Requirements for a servo's general-purpose output horn, 20,000 a year:

1. It offers four directions for a pushrod, 90° apart. Users cut off the arms that they don't need.
2. Each arm takes 1.8 mm wire at several radii, from 9 mm or less to 16 mm or more, in steps of at most 4 mm.
3. It fits a steel spline with 25 teeth, 5.9 mm over the tips, 5.3 mm at the roots and 3.6 mm long, by hand and without play.
4. An M3 × 8 screw with a 5.6 mm head holds it. The shaft's thread is 7.4 mm deep, and at least 6 mm must be used.
5. The case below ends 3.8 mm under the shaft's free end and must stay clear.
6. One arm alone carries the stall torque of 1.65 N·m, in both directions, in oil mist and damp air.

Each arm has four 1.9 mm holes, at 8.1, 11.4, 14.7 and 18 mm. A stall on the outer one is 1.65 / 0.018 = 92 N. The arms taper to a round tip of 2.8 mm radius, so that width follows the bending moment. At the innermost hole the arm is 8.8 mm wide and 2.4 mm thick, and bends with about 30 MPa. Moulded PBT-GF30 bears that easily and hardly swells in damp air. Blends of 2.5 mm radius between the arms avoid a sharp root.

In the hub, the spline's flanks fit size on size for zero play; 0.05 mm of clearance at tips and roots lets it slide on. At stall the plastic teeth see about 30 MPa.

The socket ends after 3.5 mm, which holds the hub 0.3 mm off the case. A 1.4 mm floor under the screw head leaves 6.6 mm of thread in the shaft.

The model, in CadQuery:

```python
"""Four-arm horn. The hub's lower end lies on z = 0, and the shaft's free end meets the socket's floor at z = 3.5."""

import math
import cadquery as cq

SPLINE_L = 3.6
SPLINE_D, SPLINE_ROOT_D, SPLINE_TEETH = 5.9, 5.3, 25  # the 25T servo spline
HORN_T, HORN_HUB_D, HORN_HUB_H, HORN_RING_H = 2.4, 9.6, 3.4, 0.5
HORN_SEAT_D, HORN_FLOOR, HORN_SCREW_HOLE, LINK_HOLE, LINK_PITCH = 6.4, 1.4, 3.4, 1.9, 3.3
HORN_CLEAR = 0.05  # at the spline's tips and roots; the flanks meet size on size
CROSS_R, CROSS_TIP_R, CROSS_NOTCH_R, CROSS_HOLE_R = 21.3, 2.8, 6.9, 18


def turned(points):
    """A round piece, from the (radius, z) corners of its half section."""
    return cq.Workplane("XZ").polyline(points).close().revolve(360, (0, 0), (0, 1))


def spline(clear=0.0):
    """The straight-sided serration of the output shaft; a horn's has the same flanks, and clears tips and roots."""
    along = 0.3 * 2 * clear / (SPLINE_D - SPLINE_ROOT_D)
    tooth = ((along - 0.4, SPLINE_ROOT_D), (along - 0.1, SPLINE_D), (0.1 - along, SPLINE_D), (0.4 - along, SPLINE_ROOT_D))
    corners = [(2 * math.pi * (k + share) / SPLINE_TEETH, d / 2 + clear) for k in range(SPLINE_TEETH) for share, d in tooth]
    return cq.Workplane("XY").polyline([(r * math.cos(turn), r * math.sin(turn)) for turn, r in corners]).close()


def arms(count, reach, tip_r, notch_r):
    """Tapered arms with round tips."""
    half = math.pi / count
    along, across = notch_r * math.cos(half), notch_r * math.sin(half)
    centre = reach - tip_r
    turn = math.atan2(across, along - centre) - math.acos(tip_r / math.hypot(across, along - centre))
    x, y = centre + tip_r * math.cos(turn), tip_r * math.sin(turn)
    plan = cq.Workplane("XY", origin=(0, 0, HORN_HUB_H)).moveTo(along, -across)
    for k in range(count):
        c, s = math.cos(2 * math.pi * k / count), math.sin(2 * math.pi * k / count)
        start, tip, end, notch = [(u * c - v * s, u * s + v * c) for u, v in ((x, -y), (reach, 0), (x, y), (along, across))]
        plan = plan.lineTo(*start).threePointArc(tip, end).lineTo(*notch)
    return plan.close()


def link_holes(count, outer_r, each):
    return [((outer_r - j * LINK_PITCH) * math.cos(2 * math.pi * k / count), (outer_r - j * LINK_PITCH) * math.sin(2 * math.pi * k / count)) for k in range(count) for j in range(each)]


holes = link_holes(4, CROSS_HOLE_R, 4)

top, seat_z = HORN_HUB_H + HORN_T, SPLINE_L + HORN_FLOOR - 0.1

horn = (
    arms(4, CROSS_R, CROSS_TIP_R, CROSS_NOTCH_R)
    .extrude(HORN_T)
    .edges("|Z")
    .filter(lambda e: abs(math.hypot(e.Center().x, e.Center().y) - CROSS_NOTCH_R) < 0.01)
    .fillet(2.5)
    .faces(">Z")
    .edges()
    .fillet(0.3)
)

hub = turned([(0, 0), (HORN_HUB_D / 2 - 0.4, 0), (HORN_HUB_D / 2 - 0.2, 0.3), (HORN_HUB_D / 2 - 0.1, HORN_HUB_H - 0.6), (HORN_HUB_D / 2 + 0.5, HORN_HUB_H),
              (HORN_HUB_D / 2, top), (HORN_HUB_D / 2 - 0.3, top + HORN_RING_H), (0, top + HORN_RING_H)])
lead_in = turned([(0, 0), (SPLINE_D / 2 + 0.3, 0), (SPLINE_D / 2 - 0.6, 0.6), (0, 0.6)])
seat = turned([(0, seat_z), (HORN_SEAT_D / 2 - 0.1, seat_z), (HORN_SEAT_D / 2, top + HORN_RING_H), (0, top + HORN_RING_H)])

result = (
    horn.union(hub)
    .cut(spline(HORN_CLEAR).extrude(SPLINE_L - 0.1))
    .cut(lead_in)
    .cut(cq.Workplane("XY").circle(HORN_SCREW_HOLE / 2).extrude(top))
    .cut(seat)
    .cut(cq.Workplane("XY", origin=(0, 0, HORN_HUB_H)).pushPoints(holes).circle(LINK_HOLE / 2).extrude(HORN_T + 1))
)
```
